This body joins the two ends of a servo motor, holds its stator and sheds about 200 W into still air; 6,000 are needed a year. From its front face at z = 0, it takes a 100 mm flange spigot 7 mm long, a steel stator of 102.15 mm diameter from z = 30 to 182.6, and at z = 208 a 102 mm rear spigot 7 mm long; M5 screws enter at radius 60, in front 15 degrees either side of each diagonal and behind at 30, 150, 240 and 300 degrees. The stator must resist 34 N m at 115 °C and may be fitted at up to 190 °C, the body must stay within a 126 mm square, and M8 mounting bolts with 16 mm washers need room behind the flange at radius 65 on the diagonals.

The section is the same from end to end, so I extrude it in 6063-T6, which conducts heat well, then saw, bore and tap it. The outside is 114 mm square. Corner channels with a 12 mm radius clear the bolt washers and still leave 4.2 mm of wall round the stator.

The body alone doesn't shed the 200 W. Its outside is about 0.093 m²; painted black, at 115 °C in a 40 °C room, it gives 15 x 0.093 x 75 = 105 W to still air. The 126 mm square has room for some 36 fins 6 mm high, but they would hardly radiate, and their 0.09 m² would add only about 6 x 0.09 x 75 = 40 W. So I leave them off and send the other 95 W through the flange into the machine. I ask the machine's designer to bolt the flange to a painted aluminium plate 400 mm square and 12 mm thick, or to a machine face as good, which at 70 °C sheds 11 x 0.3 x 30 = 99 W; with the body's 105 W that makes 204 W. The body's front face and both faces of the mounting joint stay free of paint, so that the heat gets through. On a mounting that takes no heat, the motor's losses must stay within 105 W.

The rear bore is 102 mm H6, at most 0.022 mm over, so the stator is 0.128 to 0.15 mm tight. At 170 °C the bore grows 0.35 mm and the stator drops in with 0.2 mm to spare. At 115 °C aluminium outgrows steel by 0.11 mm. At least 0.018 mm of the fit remains; it presses at about 1 MPa, which at a friction of 0.1 holds some 250 N m, so it carries the torque. If the stator didn't give at all, the cold hoop stress would average 70,000 x 0.15 / 102 = 103 MPa. The pull is much the same all round, so the 4.2 mm walls would bear about 1.8 times that, 185 MPa, which is over this alloy's yield of 170 MPa. But the stator's slotted ring does give, and takes up some 30% of the fit; that leaves about 130 MPa in the thin walls, which the alloy bears.

The front bore is 100 mm, and the step at z = 30 stops the stator. Two V-grooves run along each upright side. The M5 threads are 14 mm deep, in the thick metal beside the channels.

The part in FreeCAD (millimetres):

```python
"""Housing. Its front face stays free of paint, to pass heat to the flange."""

import math
import FreeCAD as App
import Part
from FreeCAD import Vector

SQUARE = 114
HALF = SQUARE / 2
LEAD_IN = 0.5
FLANGE_T = 12
BODY_SCREW_CIRCLE = 120
FRONT_SCREW_TURNS = [corner + side for corner in (45, 135, 225, 315) for side in (-15, 15)]
HOUSING_L = 208
FLAT = 35.5  # half the width of each flat side
CHANNEL_R, TOP_EDGE_R, SIDE_EDGE_R = 12, 3, 1  # the channels leave a wall of 4.2 to bear the stator's shrink fit
FLUTE_FROM, FLUTE_ROOT, FLUTE_TO, FLUTE_DEPTH = 14, 21.5, 26, 4.5
FRONT_BORE = 100
BODY_THREAD_L, BODY_HOLE_L = 14, 17
REAR_SCREW_TURNS = (30, 150, 240, 300)
STATOR_D = 102
STACK_AT = 42
TAP_DRILL = {3: 2.5, 4: 3.3, 5: 4.2, 8: 6.8}


def turned(x, y, degrees):
    c, s = math.cos(math.radians(degrees)), math.sin(math.radians(degrees))
    return x * c - y * s, x * s + y * c


def polar(radius, degrees):
    return turned(radius, 0, degrees)


def lean(height, degrees):
    return height * math.tan(math.radians(degrees))


FRONT_SCREWS = [polar(BODY_SCREW_CIRCLE / 2, a) for a in FRONT_SCREW_TURNS]
REAR_SCREWS = [polar(BODY_SCREW_CIRCLE / 2, a) for a in REAR_SCREW_TURNS]


def outline(corners):
    """A face through corners (x, y, radius)."""
    points = [Vector(x, y, 0) for x, y, _ in corners]
    arcs = []
    for i, point in enumerate(points):
        radius = corners[i][2]
        back = (points[i - 1] - point).normalize()
        ahead = (points[(i + 1) % len(points)] - point).normalize()
        inward = (back + ahead).normalize()
        half_angle = back.getAngle(ahead) / 2
        reach = radius / math.tan(half_angle)
        middle = point + inward * (radius / math.sin(half_angle) - radius)
        arcs.append((point + back * reach, middle, point + ahead * reach))
    edges = []
    for i, arc in enumerate(arcs):
        edges.append(Part.LineSegment(arcs[i - 1][2], arc[0]).toShape())
        edges.append(Part.Arc(*arc).toShape())
    return Part.Face(Part.Wire(edges))


def both_sides(corners):
    return corners + [(-c[0], *c[1:]) for c in reversed(corners)]


def top_and_bottom(corners):
    return [(c[0], -c[1], *c[2:]) for c in reversed(corners)] + corners


def tapped_hole(size, thread, depth):
    """The room of a tapped hole that runs from z = 0 downward."""
    core = TAP_DRILL[size] / 2
    down = Vector(0, 0, -1)
    return Part.makeCylinder(size / 2, thread, Vector(0, 0, 0), down).multiFuse([
        Part.makeCylinder(core, depth - thread, Vector(0, 0, -thread), down),
        Part.makeCone(core, 0, lean(core, 20), Vector(0, 0, -depth), down),
    ])


def housing_corners():
    flute = [(HALF, FLUTE_FROM, SIDE_EDGE_R), (HALF - FLUTE_DEPTH, FLUTE_ROOT, SIDE_EDGE_R), (HALF, FLUTE_TO, SIDE_EDGE_R)]
    channel = [(HALF, FLAT, SIDE_EDGE_R), (FLAT, FLAT, CHANNEL_R), (FLAT, HALF, TOP_EDGE_R)]
    return both_sides(top_and_bottom(flute + channel))


front, rear, shoulder = FRONT_BORE / 2, STATOR_D / 2, STACK_AT - FLANGE_T
housing = outline(housing_corners()).extrude(Vector(0, 0, HOUSING_L))
bore = Part.makeCone(front + LEAD_IN, front, 3 * LEAD_IN).multiFuse([
    Part.makeCylinder(front, shoulder - 3 * LEAD_IN, Vector(0, 0, 3 * LEAD_IN)),
    Part.makeCylinder(rear, HOUSING_L - 3 * LEAD_IN - shoulder, Vector(0, 0, shoulder)),
    Part.makeCone(rear, rear + LEAD_IN, 3 * LEAD_IN, Vector(0, 0, HOUSING_L - 3 * LEAD_IN)),
])
hole = tapped_hole(5, BODY_THREAD_L, BODY_HOLE_L)
upward = App.Rotation(Vector(1, 0, 0), 180)
holes = [hole.transformed(App.Placement(Vector(x, y, 0), upward).toMatrix()) for x, y in FRONT_SCREWS]
holes += [hole.translated(Vector(x, y, HOUSING_L)) for x, y in REAR_SCREWS]
housing = housing.cut([bore] + holes)

result = housing
Part.show(result)
```
